- The rear of a robot's elbow housing is open for wiring. This part closes it and lets two lines out.
- Datum: centre of the main opening, x across, y up.
- Main opening: 108 mm square with 20 mm cut corners. A second one joins it below, from x = −41 to 33 and down to y = −82.
- The housing's face round them is 130 mm square with 17 mm cut corners, and runs down to y = −95 between x = −50 and 42.
- M4 threads: (±50, ±50), (−34, −88.5) and (26, −88.5). A gasket, 0.8 mm when squeezed, lies between.
- A control lead passes at (0, 42) and a gas hose at (−40, 8), each in an M12 gland with a nut 15 mm across flats behind.
- Dust and spatter outside; opened at each wiring repair.
- Yearly need: 300.

Both openings lie in one plane, so one flat plate can close them. It is laser-cut from 3 mm 5052 sheet, tumbled and painted.

Its outline follows the housing's face a little way in: a 126 mm square with cut corners, and a tongue 84 mm wide that reaches down to y = −94. That leaves a sealing land of 9 mm along the sides of the main opening and 5 mm beside the lower one.

The six screw holes are 4.5 mm. The four upper ones sit in the cut corners, where the land is widest.

The glands go through plain 12.3 mm holes with lock nuts, since 3 mm of sheet would hold only two turns of their thread. At the given places the nuts stay at least 3 mm clear of the opening's edge, so the plate lies flat with both glands fitted.

The model, in FreeCAD:

```python
"""Elbow cover."""

import FreeCAD as App
import Part
from FreeCAD import Vector

CLEAR = {3: 3.4, 4: 4.5, 5: 5.5, 6: 6.6, 8: 9, 10: 11, 12: 13, 16: 18}


def corners(width, height, x=0, y=0):
    return [(x + i * width / 2, y + j * height / 2) for i, j in ((1, 1), (-1, 1), (-1, -1), (1, -1))]


CHIN_Y = -4
CHIN = (92, 95)
BACK_T, BACK_W, BACK_EDGE = 3, 126, 16
BACK_GLANDS = {"signal": (0, 42), "gas": (-40, 8)}
BACK_SCREWS = corners(100, 100) + [(CHIN_Y + s * 30, 6.5 - CHIN[1]) for s in (1, -1)]
BACK_GLAND_D = 12.3


def octagon(width, edge):
    """A square with cut corners."""
    a, b = width / 2, width / 2 - edge
    upper = [(a, b), (b, a), (-b, a), (-a, b)]
    return upper + [(-u, -v) for u, v in upper]


def elbow_back():
    points = [Vector(x, y, 0) for x, y in octagon(BACK_W, BACK_EDGE)]
    plate = Part.Face(Part.makePolygon(points + points[:1])).extrude(Vector(0, 0, BACK_T))
    width, height = CHIN[0] - 8, CHIN[1] - 2
    chin = Part.makeBox(width, height, BACK_T, Vector(CHIN_Y - width / 2, -CHIN[1] / 2 - height / 2, 0))
    back = plate.fuse(chin).removeSplitter()
    upright = [e for e in back.Edges if abs(e.CenterOfMass.z - BACK_T / 2) < 0.01]
    back = back.makeFillet(5, [e for e in upright if abs(e.CenterOfMass.y + BACK_W / 2) > 0.1])
    return back.cut([Part.makeCylinder(CLEAR[4] / 2, BACK_T + 2, Vector(x, y, -1)) for x, y in BACK_SCREWS])


def elbow_cover():
    glands = [Part.makeCylinder(BACK_GLAND_D / 2, BACK_T + 2, Vector(x, y, -1)) for x, y in BACK_GLANDS.values()]
    return elbow_back().cut(glands)


result = elbow_cover()
Part.show(result)
```
